This body joins the screw axis (x) of a linear actuator to its worm axis, which runs along y, 31 mm above, at x = 0. Along x it takes a 55 mm tube from -50 to -24 (two M4 countersunk screws at -42), a turning 49 mm wheel at 0 with a clutch up to 40 mm across from -31 to 14, two 32 mm thrust bearings from 21 to 41, and at 47.5 an end fitting with a 32 mm spigot, four M5 screws and a 3 mm dowel on a 43 mm circle; along y it takes an 84 mm motor flange at -39 (42 mm spigot, four M4 on 60 mm, face O-ring), a 32 x 5.5 mm shaft seal from -29, a 21 mm worm, a 26 mm bearing from 20 to 28 and a 50 mm cap at 33 (three M3 on 36 mm). It passes 3,400 N from bearings to end fitting and 370 N along the worm, holds grease, breathes through an M8 vent, and meets dust and splashes; 3,000 a year.

Two crossing bores with flanges, bosses and pockets, 3,000 times a year, suit die casting in A380. The outside parts at x = 0: the barrel is 65.5 mm there and tapers both ways, and slides along the worm form the neck's inside and the pockets in both its faces. Those pockets, and 5 mm cores behind the M5 bosses, keep thick places from shrinking hollow.

Seats, faces and threads are machined. The wheel's room keeps its draft, 53 to 51.4 mm, and still clears the 49 mm wheel by more than 1 mm a side. The tube's seat leaves a wall of about 4.5 mm.

In pull the bearings press on a shoulder between 27.5 and 32 mm diameter: 3,400 N on 210 mm² is 16 MPa. The vent has a 16 mm spot face at x = -17, beside the slow clutch and away from grease that the worm throws.

The part in build123d (millimetres):

```python
"""Gear housing."""

import math
from build123d import *

PITCH = {3: 0.5, 4: 0.7, 5: 0.8, 8: 1.25}
CLEARANCE_D = {3: 3.4, 4: 4.5, 5: 5.5}
DOWEL_SEAT_D = 2.98
SINK_D = {3: 6.72, 4: 8.96}  # ISO 10642
CORD_GLAND = 1.15
CORD_GROOVE = 2
THRUST_BEARING = (12, 32, 10)
TIP_BEARING = (10, 26, 8)
WORM_CENTRES = 31
BARREL_D, BARREL_MID_D, BARREL_FRONT, BARREL_BACK = 64, 65.5, -50, 20
NOSE_D, NOSE_END = 41, 47.5
TUBE_SEAT_D = 55
TUBE_SEAT_END = -24
TUBE_SCREW_X = -42
WHEEL_ROOM_D, WHEEL_ROOM_END, BULKHEAD_D = 53, 15, 27.5
THRUST_X, EYE_PCD, EYE_BOSS_D, EYE_TAP_DEPTH = 21, 43, 10.5, 11.5
DOWEL_BOSS_D = 7.5
EYE_DOWEL_IN = 6
BOSS_CORE_D = 5
BOSS_CORE_L = 16
FLANGE_D, FLANGE_Y, FLANGE_T = 84, -39, 5.5
NECK_D, NECK_END, RING_D, RING_END, RIM_D, RIM_END = 36, 16, 42, 23, 50, 33
RING_PAD_D, RING_PAD_TOP = 45, 11
DISH_D, DISH_T, WEB_TOP = 71, 12, 15
SPIGOT_D, SPIGOT_L = 42, 9.5
SEAL = (22, 32, 5.5)
SEAL_Y, WORM_ROOM_D, TIP_Y = FLANGE_Y + SPIGOT_L + 0.5, 28, 20
MOUNT_PCD, MOUNT_TAP_DEPTH, FLANGE_SEAL_D = 60, 8, 78.5
FLANGE_POCKETS, WEB_POCKET, RIM_POCKETS = (28.5, 7.5, 53, 9.5, (0, 90, 180, 270)), (35.8, 3, 24, 6.5, (229,)), (19, 5, 74, 6, (30, 150, 270))
CAP_PCD = 36
CAP_TAP_DEPTH = 8
VENT_X, VENT_SEAT_R, VENT_SEAT_D = -17, 31.3, 16
VENT_THREAD = 8
VENT_THREAD_L = 6
VENT_HEAD_L = 5
BARREL = [(0, BARREL_FRONT), (BARREL_D, BARREL_FRONT, 0, 1), (BARREL_MID_D, 0), (BARREL_D + 0.7, BARREL_BACK, 0, 4),
          (NOSE_D + 1, BARREL_BACK, 0, 2), (NOSE_D, NOSE_END), (0, NOSE_END)]
NECK = [(0, FLANGE_Y), (FLANGE_D, FLANGE_Y), (FLANGE_D, FLANGE_Y + FLANGE_T, 0, 1.5), (DISH_D, FLANGE_Y + FLANGE_T + 0.5, 0, 1.5),
        (DISH_D - 3, FLANGE_Y + DISH_T, 0, 2), (SPIGOT_D + 2, FLANGE_Y + DISH_T + 2, 0, 3), (NECK_D, FLANGE_Y + 2 * DISH_T, 0, 5),
        (NECK_D, NECK_END, 0, 1), (RING_D, NECK_END + 0.5, 0, 1), (RING_D, RING_END, 0, 1), (RIM_D, RING_END + 0.5, 0, 1),
        (RIM_D, RIM_END), (0, RIM_END)]
BARREL_BORE = [(0, BARREL_FRONT), (TUBE_SEAT_D + 2, BARREL_FRONT), (TUBE_SEAT_D, BARREL_FRONT + 1), (TUBE_SEAT_D, TUBE_SEAT_END),
               (WHEEL_ROOM_D, TUBE_SEAT_END), (WHEEL_ROOM_D - 1.6, WHEEL_ROOM_END, 0, 1.5), (BULKHEAD_D - 0.6, WHEEL_ROOM_END),
               (BULKHEAD_D, THRUST_X), (THRUST_BEARING[1], THRUST_X), (THRUST_BEARING[1], NOSE_END - 0.8), (THRUST_BEARING[1] + 1.6, NOSE_END), (0, NOSE_END)]
NECK_BORE = [(0, FLANGE_Y), (SPIGOT_D + 1.6, FLANGE_Y), (SPIGOT_D, FLANGE_Y + 0.8), (SPIGOT_D, SEAL_Y), (SEAL[1], SEAL_Y, 0.5),
             (SEAL[1], SEAL_Y + SEAL[2]), (WORM_ROOM_D + 0.4, SEAL_Y + SEAL[2]), (WORM_ROOM_D - 1.4, TIP_Y - 0.5), (TIP_BEARING[1], TIP_Y - 0.5),
             (TIP_BEARING[1], RIM_END - 0.6), (TIP_BEARING[1] + 1.2, RIM_END), (0, RIM_END)]
UP = (Align.CENTER, Align.CENTER, Align.MIN)


def chamfered(profile):
    """The corners (diameter, z) of a closed profile, with its chamfers worked in."""
    corners = []
    for before, (d, z, *edge), after in zip(profile[-1:] + profile[:-1], profile, profile[1:] + profile[:1]):
        if not edge or not edge[0]:
            corners.append((d, z))
            continue
        for d_next, z_next, *_ in (before, after):
            share = edge[0] / math.hypot((d_next - d) / 2, z_next - z)
            corners.append((d + (d_next - d) * share, z + (z_next - z) * share))
    return corners


def section(profile, plane=Plane.XZ):
    """The half section of a round piece."""
    with BuildSketch(plane) as half:
        Polygon(*[(d / 2, z) for d, z in chamfered(profile)], align=None)
        for d, z, _, radius in (corner for corner in profile if len(corner) == 4):
            fillet(half.vertices().sort_by_distance((d / 2, z, 0))[0], radius)
    return half.sketch


def ring(bore, d, z, width):
    return section([(bore, z), (d, z), (d, z + width), (bore, z + width)])


def drill_depth(d, tap_depth):
    return tap_depth + 2 * PITCH[d]


def tapped(d, depth):
    """A blind tapped hole along -Z, with its drilled run-out."""
    core, bottom = d - PITCH[d], drill_depth(d, depth)
    with BuildPart() as hole:
        revolve(section([(0, 0), (d, 0), (d, -depth), (core, -depth), (core, -bottom), (0, -bottom - 0.18 * core)]), Axis.Z)
    return hole.part


def countersunk(d, depth):
    """A clearance hole along -Z for a countersunk screw whose head lies at z = 0."""
    with BuildPart() as hole:
        revolve(section([(0, 1), (SINK_D[d] + 2, 1), (CLEARANCE_D[d], (CLEARANCE_D[d] - SINK_D[d]) / 2), (CLEARANCE_D[d], -depth), (0, -depth)]), Axis.Z)
    return hole.part


def circle_of(pcd, count, start):
    """Places (x, y) on a pitch circle."""
    return [(pcd / 2 * math.cos(a), pcd / 2 * math.sin(a)) for a in (math.radians(start + 360 * k / count) for k in range(count))]


MOUNT_HOLES = circle_of(MOUNT_PCD, 4, 45)
CAP_HOLES = circle_of(CAP_PCD, 3, 90)
EYE_HOLES, EYE_DOWEL = circle_of(EYE_PCD, 4, 45), (0, EYE_PCD / 2)
ALONG_BARREL = Plane(origin=(0, 0, 0), x_dir=(0, 0, -1), z_dir=(0, -1, 0))
ALONG_NECK, NECK_AXIS = Plane.XY.offset(WORM_CENTRES), Axis((0, 0, WORM_CENTRES), (0, 1, 0))
FLANGE_FACE = Plane((0, FLANGE_Y, WORM_CENTRES), (1, 0, 0), (0, -1, 0))
RIM_FACE = Plane((0, RIM_END, WORM_CENTRES), (-1, 0, 0), (0, 1, 0))
NOSE_FACE = Plane((NOSE_END, 0, 0), (0, 1, 0), (1, 0, 0))
TUBE_SCREW_R = BARREL_D / 2


def barrel_side(x, r, side):
    """A plane on the barrel's side, facing +Y or -Y."""
    return Plane((x, side * r, 0), (1, 0, 0), (0, side, 0))


def tapered(lower, upper, z_from, z_to):
    """Drafted posts between two outlines of the same kind."""
    with BuildPart() as posts:
        for face in lower.faces():
            top = upper.faces().sort_by_distance(face.center())[0]
            loft([Pos(Z=z_from) * face, Pos(Z=z_to) * top], ruled=True)
    return posts.part


def nose_bosses():
    """Drafted bosses along the nose, for the end fitting's screws and its dowel"""
    with BuildPart() as bosses:
        for d, places in ((EYE_BOSS_D, EYE_HOLES), (DOWEL_BOSS_D, [EYE_DOWEL])):
            with Locations(NOSE_FACE), Locations(*places):
                Cone(d / 2 + 0.5, d / 2, NOSE_END - BARREL_BACK + 1, align=(Align.CENTER, Align.CENTER, Align.MAX))
    return bosses.part


def boss_cores():
    """Drafted holes from the wheel's room that keep the roots of the screw bosses thin"""
    with BuildPart() as cores:
        with Locations(NOSE_FACE.offset(WHEEL_ROOM_END - NOSE_END)), Locations(*EYE_HOLES):
            Cone(BOSS_CORE_D / 2, BOSS_CORE_D / 2 - 0.6, BOSS_CORE_L, align=UP)
    return cores.part


def ring_pad():
    """The raised part of the neck's ring, on the side of the tube."""
    top = WORM_CENTRES + RING_PAD_TOP
    with BuildPart() as raised:
        revolve(section([(0, NECK_END + 1), (RING_PAD_D, NECK_END + 2, 0, 0.8), (RING_PAD_D, RING_END + 1), (0, RING_END + 1)], ALONG_NECK), NECK_AXIS)
        with BuildSketch(Plane.XZ):
            Polygon((-5, top + 2), (-RIM_D / 2, top), (-RIM_D / 2, 0), (-5, 0), align=None)
        extrude(amount=-RIM_END, mode=Mode.INTERSECT)
    return raised.part


def housing_body():
    """The casting's outside, parted at x = 0."""
    with BuildPart() as web:  # fills the wedge between flange and barrel
        with BuildSketch(FLANGE_FACE.offset(-2)):
            Circle(FLANGE_D / 2 - 2)
            top = WEB_TOP - WORM_CENTRES
            Polygon((-45, top - 2), (-45, -45), (BARREL_BACK - 5, -45), (BARREL_BACK - 5, top - 1), (0, top), align=None, mode=Mode.INTERSECT)
        extrude(amount=-DISH_T)
    with BuildPart() as body:
        revolve(section(BARREL, ALONG_BARREL), Axis.X)
        revolve(section(NECK, ALONG_NECK), NECK_AXIS)
        add([web.part, nose_bosses(), ring_pad()])
    return body.part


def pockets(r, width, arc, depth, angles, stock):
    """Drafted kidney pockets along -Z that keep a wall even"""
    def kidneys(width):
        with BuildSketch() as outline:
            for angle in angles:
                with BuildLine(mode=Mode.PRIVATE) as middle_line:
                    CenterArc((0, 0), r, angle - arc / 2, arc)
                SlotArc(middle_line.edge(), width)
        return outline.sketch
    return tapered(kidneys(width - 1), kidneys(width + stock / depth), -depth, stock)


def flange_pockets(stock=0):
    return [FLANGE_FACE * pockets(*size, stock) for size in (FLANGE_POCKETS, WEB_POCKET)]


def rim_pockets(stock=0):
    return RIM_FACE * pockets(*RIM_POCKETS, stock)


def make_washer(bore, d, thickness):
    with BuildPart() as washer:
        revolve(ring(bore, d, 0, thickness), Axis.Z)
    return washer.part


with BuildPart() as housing:
    add(housing_body())
    revolve(section(BARREL_BORE, ALONG_BARREL), Axis.X, mode=Mode.SUBTRACT)
    revolve(section(NECK_BORE, ALONG_NECK), NECK_AXIS, mode=Mode.SUBTRACT)
    add([*flange_pockets(), rim_pockets(), boss_cores()], mode=Mode.SUBTRACT)
    with Locations(FLANGE_FACE):
        with Locations(*MOUNT_HOLES):
            add(tapped(4, MOUNT_TAP_DEPTH), mode=Mode.SUBTRACT)
        add(make_washer(FLANGE_SEAL_D - CORD_GROOVE, FLANGE_SEAL_D + CORD_GROOVE, CORD_GLAND), rotation=(180, 0, 0), mode=Mode.SUBTRACT)
    with Locations(RIM_FACE), Locations(*CAP_HOLES):
        add(tapped(3, CAP_TAP_DEPTH), mode=Mode.SUBTRACT)
    with Locations(*[barrel_side(TUBE_SCREW_X, TUBE_SCREW_R, side) for side in (-1, 1)]):
        add(countersunk(4, 6), mode=Mode.SUBTRACT)
    with Locations(barrel_side(VENT_X, VENT_SEAT_R, 1)):
        Cylinder(VENT_SEAT_D / 2, VENT_HEAD_L, align=UP, mode=Mode.SUBTRACT)
        Hole(VENT_THREAD / 2, VENT_THREAD_L)
    with Locations(NOSE_FACE):
        with Locations(*EYE_HOLES):
            add(tapped(5, EYE_TAP_DEPTH), mode=Mode.SUBTRACT)
        with Locations(EYE_DOWEL):
            Hole(DOWEL_SEAT_D / 2, EYE_DOWEL_IN + 0.6)

result = housing.part
```
